Front frame for a lab machine's touch screen. Origin: lower left corner of the front face; x right, y up, z toward the user.

The display's visible face is 217.6 x 136.6 mm, centred at (152, 85). Behind it the module widens to 228 x 146, 7 mm deep, with electronics 7 mm deeper; it weighs 0.52 kg and hangs on this part. A 10 mm push button goes at (22, 17) and a 3 mm light sensor at (22, 124). Two capped USB sockets, 12 mm across, go in the left side at y 25 and 54, 13 mm behind the face.

The rear is closed by a metal plate, 274.4 x 166.4 x 3, whose back lies at z -26. Its four screw holes are 8.5 mm in from the sides of a 280 x 172 outline.

People press the screen with gloved fingers and wipe it daily. Build 400 a year.

A visible shell with openings, rounded edges and screw posts is one moulding. Coloured ABS needs no paint.

The shell is 280 x 172 x 26 mm. Its face is 2.5 mm thick and its sides are 2.2 mm, so the rear plate drops in with about 0.6 mm all round. Sides of 2.5 mm would leave about 0.3 mm. Along the shell's length that is too little: a moulding 0.2% too short takes 0.55 mm of the 0.6 mm play, and when it gets 20 degrees colder ABS shrinks at least 0.3 mm more than the metal. The sides have 1 degree of draft, and the front edge is rounded by 2 mm for wiping. The window is 218.6 x 137.6, which leaves 0.5 mm round the display. A window of 218 x 137 would leave 0.2 mm. That is too little: a moulded window of this width may come out 0.2%, or 0.4 mm, too narrow, which takes all the play, and when it gets 20 degrees colder ABS shrinks 0.3 mm more than glass. Together that is 0.7 mm, of the 1 mm that there is across the window. Behind it the wider module overlaps the frame by 4.7 mm at the left and right and by 4.2 mm above and below, as a land for adhesive foam tape.

Four posts, about 6 mm thick, reach back to the plate's front at z -23. Their 2.3 mm holes take 2.9 mm tapping screws, which saves inserts. Small fillets of 0.6 mm join them to the face.

The two socket holes, 12.1 mm, lie across the mould's pull. I drill them afterwards, square to the drafted side; at 400 a year that is simpler than side cores.

CAD program (build123d, mm):

```python
"""Screen bezel."""

import math
from functools import cache
from build123d import *

X, Y, Z = Vector(1, 0, 0), Vector(0, 1, 0), Vector(0, 0, 1)


def grid(xs, ys, zs):
    return [Vector(x, y, z) for x in xs for y in ys for z in zs]


SCREEN_W = 280
SCREEN_H = 172
SCREEN_D = 26
BEZEL_T = 2.5
SIDE_T = 2.2  # thinner than the face, for play round the rear plate
BACK_T = 3
WINDOW_AT, WINDOW_W, WINDOW_H, BUTTON_AT, LIGHT_SENSOR_AT = (152, 85), 218.6, 137.6, (22, 17), (22, 124)  # the window leaves 0.5 round the display
BEZEL_BOSSES = grid((8.5, SCREEN_W - 8.5), (8.5, SCREEN_H - 8.5), [-SCREEN_D])
SCREEN_PORT_VS, SCREEN_PORT_D = (25, 54), 12  # two capped sockets in the left side


def shifted(points, by):
    return [p + by for p in points]


UP = (Align.CENTER, Align.CENTER, Align.MIN)
CUT = Mode.SUBTRACT


def seats(points, way):
    return [Plane(Vector(p), z_dir=way).location for p in points]


def holes(points, way, d, depth):
    """Holes that go in at the points, against way."""
    with Locations(*seats(points, way)):
        Hole(d / 2, depth)


def pad(xs, ys, zs, radius, mode=Mode.ADD, taper=0):
    """A block with round upright corners."""
    with BuildSketch(Plane.XY.offset(zs[0])) as sketch:
        with Locations((sum(xs) / 2, sum(ys) / 2)):
            RectangleRounded(xs[1] - xs[0], ys[1] - ys[0], radius)
    extrude(sketch.sketch, zs[1] - zs[0], taper=taper, mode=mode)


def slant(run, angle=1):
    return run * math.tan(math.radians(angle))


@cache
def bezel_form(t=0, side=0):
    """The frame as a solid; with t and side, the room inside a face and sides of these thicknesses."""
    with BuildPart() as form:
        pad((side, SCREEN_W - side), (side, SCREEN_H - side), (-SCREEN_D, -t), 4.5 - side, taper=1)
        fillet(form.edges().group_by(Axis.Z)[-1], t / 2 if t else 2)
    return form.part


SCREEN_PORTS = [Plane((slant(SCREEN_D / 2), v, -SCREEN_D / 2), x_dir=Y, z_dir=-X + Z * slant(1)) for v in SCREEN_PORT_VS]


@cache
def bezel_moulding():
    x, y = WINDOW_AT
    with BuildPart() as bezel:
        add(bezel_form())
        add(bezel_form(BEZEL_T, SIDE_T), mode=CUT)
        with Locations(*shifted(BEZEL_BOSSES, Z * BACK_T)):
            Cone(3, 3.3, SCREEN_D - BACK_T - 1, align=UP)
        fillet([e for e in bezel.edges(Select.LAST).filter_by(GeomType.CIRCLE) if abs(e.center().Z + BEZEL_T) < 0.01], BEZEL_T / 4)
        holes(shifted(BEZEL_BOSSES, Z * BACK_T), -Z, 2.3, 20)
        pad((x - WINDOW_W / 2, x + WINDOW_W / 2), (y - WINDOW_H / 2, y + WINDOW_H / 2), (-BEZEL_T, 0), 1, CUT)
        holes([Vector(*BUTTON_AT)], Z, 10.1, BEZEL_T)
        holes([Vector(*LIGHT_SENSOR_AT)], Z, 3.1, BEZEL_T)
    return bezel.part


@cache
def make_screen_bezel():
    with BuildPart() as bezel:
        add(bezel_moulding())
        for port in SCREEN_PORTS:
            holes([port.origin + port.z_dir], port.z_dir, SCREEN_PORT_D + 0.1, BEZEL_T + 2)
    return bezel.part


result = make_screen_bezel()
```
